Please design the stand for a small light-sensor board on a robot's steel deck. The board is 14 × 32 mm. Measured from its front edge, a row of three stiff header posts, 0.64 mm square, crosses it at 30.3 mm. They end 1.2 mm below the board. Thinner component leads, 0.5 mm in diameter, also reach 1.2 mm down, further forward.

The pins must not touch the steel. The board must sit level and be glued, with no screws, and its front needs support because pupils touch the light cell there. Use is dry and indoors. Each robot needs one; we build 2,000 robots a year.

Glue, insulation and soft seating for thin leads all point to foam board, cut on a steel-rule die as a plain rectangle.

The pad is 14 mm wide, like the board, and starts flush with its front edge, so the light cell's end is fully supported. It is 29 mm long and stops 1 mm short of the header posts. Those stiff posts would otherwise hold the board's rear off the foam; the thinner leads can press in.

At 6 mm thick, the pad leaves 4.8 mm of air between the header posts and the deck. The corners have a 0.5 mm radius.

The model, in FreeCAD:

```python
"""Block pad. The origin is the middle of its underside, on the deck; the board's front edge is at y = -14.5, and up is +z."""

import FreeCAD as App
import Part
from FreeCAD import Vector

PAD_CORNER = 0.5
SENSOR_W = 14
SENSOR_PAD_T = 6
BLOCK_PAD_L = 29
width = SENSOR_W
length = BLOCK_PAD_L
thick = SENSOR_PAD_T

block = Part.makeBox(width, length, thick, Vector(-width / 2, -length / 2, 0))
corners = [e for e in block.Edges if abs(e.CenterOfMass.z - thick / 2) < 1e-6]
block = block.makeFillet(PAD_CORNER, corners)

result = block
Part.show(result)
```
